This is the hood of the lamp pod on a patrol robot's right shoulder. Measure outward from the tower's wall, rearward from the pod's front and up from its underside. The hood is welded to a floor piece that also has the wall against the tower; the floor's outer edge, 14 mm up, lies 171 mm out in front and 191 mm out from 232 mm rearward to the pod's end at 378 mm, and the underside climbs 43 mm over that last stretch. The open front is 94 mm high outside and takes a lamp bezel. An antenna dome, 145 mm across, sits level on top, centred 96 mm out and 303 mm rearward, with three M4 threads on a 60 mm circle and an 11 mm lead spigot. People may lean on the pod with 200 N, 153 mm out. It stands in the rain; 60 a year.

At 60 a year, folded sheet is the cheap way to a closed, stiff hood. I use 2 mm 5052 aluminium, which folds and welds well, and paint it after welding.

One blank gives seven faces: two on top, two along a 14 mm chamfer, two outside and the closed rear. The folds stiffen the top, where the leaning load makes 200 N × 153 mm = 31 N m at the tower. The remaining corners are seams for the welder.

The antenna sets the top's shape. It needs a level seat, so the last 146 mm are level, about the width of the dome, whose rim overhangs the fold in front by 1.5 mm. In front of that the top slopes down from 118 mm to the open front's 94 mm, over 232 mm, and sheds rain forward. Three 4.5 mm holes take the antenna's screws from below, and a 14 mm hole its lead spigot; the dome covers all four.

The model, in CadQuery:

```python
"""Right shoulder, in its place on the robot, whose middle is x = 0.

The tower's wall is at x = -147 and outward is -x; the pod's front is at y = -92 and rearward is +y; its underside in front is at z = 1002.
"""

import math
import cadquery as cq

CLEAR = {2: 2.4, 3: 3.4, 4: 4.5, 5: 5.5, 6: 6.6, 8: 9, 10: 11}  # ISO 273 clearance holes
SEAM = 0.2  # each edge of a seam between two faces of this sheet stands back this far; along the floor piece it is 0.02
SKIN = 2
CORE_X = 147
POD_ROWS = [(-92, 318, 1002, 1096), (140, 338, 1002, 1120), (286, 338, 1045, 1120)]  # shoulder pod: y, outer x, underside, top
POD_CHAMFER = 14
DOME_X = 243
DOME_Y = 211
DOME_CIRCLE = 60


def sides(points):
    return list(zip(points, points[1:] + points[:1]))


def flat(points):
    return cq.Face.makeFromWires(cq.Wire.makePolygon(points, close=True))


def facing(facet):
    return sum((a.cross(b) for a, b in sides(facet)), cq.Vector()).normalized()


def common(facet, other):
    """The stretches of edge that two facets share: start, end, and whether both run the same way."""
    for a, b in sides(facet):
        way = (b - a).normalized()
        for c, d in sides(other):
            low, high = sorted((p - a).dot(way) for p in (c, d))
            low, high = max(low, 0), min(high, (b - a).Length)
            if high - low > 1 and all((p - a).cross(way).Length < 0.01 for p in (c, d)):
                yield a + way * low, a + way * high, (d - c).dot(way) > 0


def fold(facets, thickness, out, meets=(), hung={}):
    """A folded sheet from the facets of its outer skin; out is the way that the first one faces.

    Each further facet is a flange on the first earlier facet that it borders (or the one in hung), bent at a radius of one thickness.
    Other shared edges, and edges shared with the facets in meets, are open corner seams for the welder.
    """
    t, count = thickness, len(facets)
    facets = [[cq.Vector(p) for p in f] for f in [*facets, *meets]]
    if facing(facets[0]).dot(cq.Vector(out)) < 0:
        facets[0].reverse()

    bends, trims = [], [[] for _ in facets]
    for j in range(1, len(facets)):
        edges = [
            (i, *edge)
            for i in sorted(range(min(j, count)), key=lambda i: i != hung.get(j))
            for edge in common(facets[i], facets[j])
        ]
        if edges and edges[0][3]:
            facets[j].reverse()
        for k, (i, a, b, _) in enumerate(edges):
            way, normal, beyond = (b - a).normalized(), facing(facets[i]), facing(facets[j])
            half = math.tan(normal.getAngle(beyond) / 2)
            convex = beyond.dot(normal.cross(way)) < 0
            bent = j < count and (
                k == 0
                or any((p - a).cross(way).Length + (q - a).cross(way).Length < 0.02 for _, _, p, q, _, _ in bends)
            )
            back = (t + t * convex) * half if bent else t * half * convex + (SEAM if j < count else 0.02)
            trims[i].append((a, b, back, bent))
            trims[j].append((b, a, back, bent))
            if bent:
                bends.append((i, j, a, b, back, convex))

    faces = []
    for facet, edges in zip(facets[:count], trims):
        whole, normal = flat(facet), facing(facet)
        face = whole
        for a, b, back, bent in edges:
            way = (b - a).normalized()
            inward, ends = normal.cross(way), []
            for end, on in ((a, -way), (b, way)):
                probe = end + on * t + inward * 0.01
                runs_on = whole.distance(cq.Vertex.makeVertex(*probe.toTuple())) < 1e-4
                ends.append(end + on * (t * bent if runs_on else 2 * back + t))
                if runs_on and bent:  # bend relief
                    face = face.cut(flat([
                        end - inward,
                        end + on * t - inward,
                        end + on * t + inward * (back + t),
                        end + inward * (back + t),
                    ]))
            face = face.cut(flat([
                ends[0] - inward * 0.01,
                ends[1] - inward * 0.01,
                ends[1] + inward * back,
                ends[0] + inward * back,
            ]))
        faces.append(max(face.clean().Faces(), key=lambda f: f.Area()))

    solids = [cq.Solid.extrudeLinear(face, facing(facet) * -t) for face, facet in zip(faces, facets)]
    for i, j, a, b, back, convex in bends:
        way, normal, beyond = (b - a).normalized(), facing(facets[i]), facing(facets[j])
        start, low, high = a + normal.cross(way) * back, 0, (b - a).Length
        cornered = [
            sum(min((end - p).Length, (end - q).Length) < 0.01 for _, _, p, q, _, _ in bends) > 1
            for end in (a, b)
        ]
        for face, point in ((faces[i], start), (faces[j], a - beyond.cross(way) * back)):
            spans = [
                sorted((v.Center() - point).dot(way) for v in e.Vertices())
                for e in face.Edges()
                if all((v.Center() - point).cross(way).Length < 1e-3 for v in e.Vertices())
            ]
            span = max(spans, key=lambda s: min(s[1], high) - max(s[0], low))
            low, high = max(low, span[0]), min(high, span[1])
        low, high = low + cornered[0] * t / 2, high - cornered[1] * t / 2
        section = flat([start + way * s - normal * depth for s, depth in ((low, 0), (high, 0), (high, t), (low, t))])
        pivot = start + normal * (-2 * t if convex else t)
        angle = math.degrees(normal.getAngle(beyond))
        solids.append(cq.Solid.revolve(section, angle, pivot, pivot + normal.cross(beyond).normalized()))
    return solids[0].fuse(*solids[1:], tol=1e-4).clean().Solids()[0]


def pod_corners(row):
    """A section of the shoulder pod, chamfered at its outer corners."""
    (y, outer, low, high), c = row, POD_CHAMFER
    return [(x, y, z) for x, z in ((CORE_X, low), (outer - c, low), (outer, low + c), (outer, high - c), (outer - c, high), (CORE_X, high))]


def pod_facets():
    """The hood (top, outer side and rear) and the floor with the wall that lies against the tower."""
    front, middle, rear = map(pod_corners, POD_ROWS)
    strips = lambda k: [[a[k], a[k + 1], b[k + 1], b[k]] for a, b in ((front, middle), (middle, rear))]
    return [*strips(4), *strips(3), *strips(2), rear], [[front[0], middle[0], rear[0], rear[5], middle[5], front[5]], *strips(0), *strips(1)]


POD_TOP = POD_ROWS[-1][3]


def make_left_shoulder():
    """A shoulder pod: lamps in front, an antenna on top."""
    hood, floor = pod_facets()
    sheet = fold(hood, SKIN, (0, 0, 1), floor, hung={3: 1, 4: 2, 5: 3, 6: 1})
    dome = (DOME_X, DOME_Y, POD_TOP)
    screws = (
        cq.Workplane("XY", origin=dome)
        .polarArray(DOME_CIRCLE / 2, 90, 360, 3)
        .circle(CLEAR[4] / 2)
        .extrude(-SKIN)
    )
    cable = cq.Workplane("XY", origin=dome).circle(14 / 2).extrude(-SKIN)
    return cq.Workplane(obj=sheet).cut(screws).cut(cable)


piece = make_left_shoulder()

result = piece.mirror("YZ")
```
